- With a second piece, clamps a drone's leg to its skid.
- Datum: the point where the two tube axes cross at right angles.
- Skid: carbon tube, 12 mm outside, runs through along x, with 3.2 mm cross holes at x = ±21 mm.
- Leg: aluminium tube, 14 mm outside, along y. It starts 7 mm from the datum and has cross holes at y = 24 and 46 mm.
- All four holes run square to the plane of the tubes and take M3 bolts.
- Each leg brings 180 N at touchdown. The leg's end does not rest on the skid, so this joint carries it all.
- The joint itself touches the ground: stones, wet grass, mud.
- 2,400 a year, two at each of four joints.

At 2,400 a year a small mould pays, most of all if one shape serves both sides. The outline is symmetrical about the leg, so a piece turned over meets its twin, and one cavity is enough. Glass-filled nylon is stiff enough to clamp and tough on stones.

Each piece wraps a little less than half of both tubes with a 2.5 mm wall, 60 mm along the skid and 49 mm along the leg, up to y = 56 mm. It stops 0.4 mm short of the middle plane. The two therefore close on the tubes, not on each other, and the shape leaves the mould without undercuts.

Bosses 8 mm across, slightly tapered, rise to 10 mm at each bolt and give head and nut a flat seat. The two bolts through the leg share 180 N, so 90 N each, even if the clamping grip is lost.

CAD program (CadQuery, mm):

```python
"""Tee half."""

import cadquery as cq

SKID_D = 12
LEG_D = 14
LEG_GAP = 7
TEE_WALL, TEE_L, TEE_H, TEE_GAP, TEE_BOSS, TEE_FACE = 2.5, 60, 56, 0.4, 8, 10
TEE_LEG_BOLTS, TEE_SKID_BOLTS, TUBE_HOLE = (24, 46), (-21, 21), 3.2
TEE_BOLTS = [(0, y) for y in TEE_LEG_BOLTS] + [(x, 0) for x in TEE_SKID_BOLTS]


def tee_room():
    """The two tubes and four bolts that a tee half is shaped round: the skid along x, the leg along y."""
    skid = cq.Workplane("YZ", origin=(-TEE_L / 2 - 5, 0, 0)).circle(SKID_D / 2).extrude(TEE_L + 10)
    leg = cq.Workplane("XZ", origin=(0, LEG_GAP - 1.5, 0)).circle(LEG_D / 2).extrude(-TEE_H)
    bolts = cq.Workplane("XY").pushPoints(TEE_BOLTS).circle(TUBE_HOLE / 2).extrude(TEE_FACE)
    return skid.union(leg).union(bolts)


def tee_body():
    skid = cq.Workplane("YZ", origin=(-TEE_L / 2, 0, 0)).circle(SKID_D / 2 + TEE_WALL).extrude(TEE_L)
    leg = cq.Workplane("XZ").circle(LEG_D / 2 + TEE_WALL).extrude(-TEE_H)
    boss = cq.Solid.makeCone(TEE_BOSS / 2 + 0.3, TEE_BOSS / 2, TEE_FACE)
    bosses = cq.Workplane("XY").pushPoints(TEE_BOLTS).eachpoint(lambda loc: boss.moved(loc))
    upper = cq.Workplane("XY", origin=(0, 0, TEE_GAP)).rect(4 * TEE_H, 4 * TEE_H).extrude(2 * TEE_FACE)
    return skid.union(leg).union(bosses).intersect(upper)


result = tee_body().cut(tee_room())
```
